Cables for a simulator's screens and pedals come up through a 100 mm round hole in a 1.5 mm steel floor, just where the driver's heels rest. This part bridges the hole and guards the cables. They lie side by side, 85 mm wide in all and up to 12 mm thick, and leave forward along the floor. With the hole's centre as datum, two posts leave 260 mm of clear width between them, and a floorboard with its mat, together 12 mm thick, begins 67 mm aft. A braced heel presses with up to 500 N anywhere on top. Shoes bring grit and damp. 30 a year.

A low bridge, open toward the front, covers the hole and lets the cables out. I fold it from one laser-cut blank of 3 mm S235: a top of 116 x 240 mm and three walls, 24 mm high, that are welded to the floor.

The width leaves 10 mm to each post. The rear wall stands 62 mm aft of the hole's centre, 5 mm short of the floorboard. Under the top 21 mm remains, enough for a 12 mm cable with room to turn.

The weak place is the free front edge. Taken as a strip between the side walls, with no help from the rear one, it sees 500 N × 234 mm / 4 = 29,300 N·mm over 174 mm³, or 168 MPa. Reckoned the same way, 2 mm sheet would see about 380 MPa, beyond the steel's 235 MPa yield. Powder coating with the floor keeps damp off.

The model, in CadQuery:

```python
"""Heel plate. The origin is the top's front left corner, as if it were sharp, with x aft, y to the driver's right and z up.
The centre of the floor's hole, level with the floor's upper face, is at (54, 120, -24)."""

from math import sqrt
import cadquery as cq

SEAM = 0.1  # each sheet stands this far back from a welded seam
HEEL, HEEL_H, HEEL_T = (116, 240), 24, 3

length, width = HEEL
radius = HEEL_T  # inside the bends
back = radius + HEEL_T  # from a sharp corner to the flat beside its bend
relief = HEEL_T  # each bend stops this far short of its flats' ends
seam = HEEL_T + SEAM


def flange(start, end, bend_start, bend_end):
    """A flange along x, with its outside at y = 0, and the bend that joins it to the top."""
    flat = (
        cq.Workplane("YZ", origin=(start, 0, 0))
        .moveTo(0, -HEEL_H)
        .rect(HEEL_T, HEEL_H - back, centered=False)
        .extrude(end - start)
    )
    outer, inner = back - back / sqrt(2), back - radius / sqrt(2)
    bend = (
        cq.Workplane("YZ", origin=(bend_start, 0, 0))
        .moveTo(0, -back)
        .threePointArc((outer, -outer), (back, 0))
        .lineTo(back, -HEEL_T)
        .threePointArc((inner, -inner), (HEEL_T, -back))
        .close()
        .extrude(bend_end - bend_start)
    )
    return flat.union(bend)


top = cq.Workplane("XY", origin=(0, back, -HEEL_T)).box(
    length - back, width - 2 * back, HEEL_T, centered=False
)
left = flange(0, length - seam, relief, length - back - relief)
right = left.mirror("XZ", (0, width / 2, 0))
aft = (
    flange(seam, width - seam, back + relief, width - back - relief)
    .rotate((0, 0, 0), (0, 0, 1), 90)
    .translate((length, 0, 0))
)

# open toward the nose
result = top.union(left).union(right).union(aft)
```
